Please design the driver that carries torque from a model truck's axle into its wheel. Each truck has four, so 80,000 a year.

Datum is the outer face of the hub's outer bearing, measured outward. The axle is 5 mm thick. A 2 mm pin, 10 mm long, crosses it at 2 mm from the datum. The wheel has a pocket for the standard 12 mm hex, 12.1 mm across flats, which begins at 1.3 mm and ends at 5.8 mm. A nut outside clamps the wheel inward. The bearing's inner ring is 6.3 mm across and turns with the axle; its outer ring stands still and must not be touched. Nor must the shield, which stands still too; it begins at 6.4 mm across and lies 0.25 mm below the rings' faces.

Worst torque is 0.56 N m. Mud and water reach this place, and owners take the wheels off often.

The pin reaches from the axle's surface at 2.5 mm radius to 5 mm, so 0.56 N m makes a couple of 0.56 / 0.0075 = 75 N. The slot's sides are flat and the pin is round, so they touch along a line 2.5 mm long, at 75 / 2.5 = 30 N/mm on average. Wet glass-filled nylon bears some 100 MPa, so the pin beds in over a band 0.3 mm wide on average. The slot has 0.03 mm of play on each side, so the hex turns a little and the pin's ends bed in first: the band grows from nothing at the axle to 0.5 mm wide and 0.03 mm deep at the pin's ends. That does no harm, and moulding needs no second step.

The pin lies in an open slot, 2.06 mm wide, so the hex simply pushes on over it. The slot points at two corners, where the wall left beyond its ends is 1.7 mm in the middle and 1.0 mm at its thinnest, from the slot's corners to the flats; toward the flats there would be 0.8 mm. Its floor rests on the pin, with 2.8 mm of solid material above, so the nut's clamping force ends at the pin and not in the bearing.

A collar 6.6 mm across and 0.4 mm high faces the bearing. It stops 0.2 mm short of it and can only meet the inner ring: it reaches 0.1 mm over the shield all round, but the shield lies 0.25 mm deeper. The flats taper by 0.6° for the mould, which also helps the wheel on.

The model, in build123d:

```python
"""Wheel hex. z runs outward along the axle; the datum, the outer face of the outer bearing, is at z = 18."""

from math import cos, pi, radians, sin, tan
from build123d import *

DRAFT = 1
HEX, HEX_SPAN, DRIVE_PIN_Y = 12, (18.6, 23.8), 20  # 12 mm wheel hex
PIN_D = 2
SHAFT_D = 5


def outline(*corners):
    """A face through corners (x, y) or (x, y, radius)."""
    straight = lambda a, b, c: abs((b[0] - a[0]) * (c[1] - b[1]) - (b[1] - a[1]) * (c[0] - b[0])) < 1e-9
    corners = [c for k, c in enumerate(corners) if not straight(corners[k - 1], c, corners[(k + 1) % len(corners)])]
    points, runs = [Vector(c[0], c[1]) for c in corners], []
    for k, corner in enumerate(corners):
        p, r = points[k], corner[2] if len(corner) > 2 else 0
        a, b = (points[k - 1] - p).normalized(), (points[(k + 1) % len(points)] - p).normalized()
        half = radians(a.get_angle(b)) / 2
        runs.append([p + a * r / tan(half), p + (a + b).normalized() * (r / sin(half) - r), p + b * r / tan(half)] if r else [p])
    edges = [Edge.make_three_point_arc(*run) for run in runs if len(run) == 3]
    edges += [Edge.make_line(a[-1], b[0]) for a, b in zip(runs, runs[1:] + runs[:1]) if (a[-1] - b[0]).length > 1e-6]
    return Face(Wire.combine(edges)[0])


def oblong(x0, x1, y0, y1, r=0):
    return outline((x0, y0, r), (x1, y0, r), (x1, y1, r), (x0, y1, r))


def regular(flats, sides=6):
    r = flats / 2 / cos(pi / sides)
    return outline(*[(r * cos(2 * pi * k / sides), r * sin(2 * pi * k / sides)) for k in range(sides)])


def prism(face, start, end, axis="z", draft=DRAFT):
    """A sketch extruded along an axis, narrowing from start by the draft. The sketch's x and y are (x, y) along z, (y, z) along x and (x, z) along y."""
    plane, sign = {"z": (Plane.XY, 1), "x": (Plane.YZ, 1), "y": (Plane.XZ, -1)}[axis]
    base, way = plane.offset(sign * start), plane.z_dir * sign * (1 if end > start else -1)
    solid = extrude(base * face, abs(end - start), dir=way, mode=Mode.PRIVATE).solid()
    if not draft:
        return solid
    sides = [f for f in solid.faces() if abs(f.normal_at().dot(way)) < 0.01]
    return solid.draft(sides, Plane(base.origin, z_dir=way), draft)


def rod(d, a, b, draft=0):
    """A round boss or hole from a to b, d across at a."""
    a, b = Vector(*a), Vector(*b)
    plane, length = Plane(a, z_dir=b - a), (b - a).length
    return Solid.make_cone(d / 2, d / 2 - length * tan(radians(draft)), length, plane) if draft else Solid.make_cylinder(d / 2, length, plane)


def post(d, at, start, end, draft=0):
    return rod(d, (*at, start), (*at, end), draft)


def solids(items):
    return [s for item in items for s in (solids(item) if isinstance(item, (list, tuple)) else item.solids())]


def join(*items):
    add(solids(items))


def cut(*items):
    add(solids(items), mode=Mode.SUBTRACT)


low, high = HEX_SPAN
with BuildPart() as hexagon:
    join(prism(regular(HEX), low, high, draft=0.6), post(6.6, (0, 0), low, low - 0.4))  # the collar faces the inner ring, 0.2 clear of it
    cut(post(SHAFT_D + 0.1, (0, 0), low - 1, high), prism(oblong(-5.2, 5.2, -1.03, 1.03), low - 1, DRIVE_PIN_Y + PIN_D / 2, draft=0))

result = hexagon.part
```
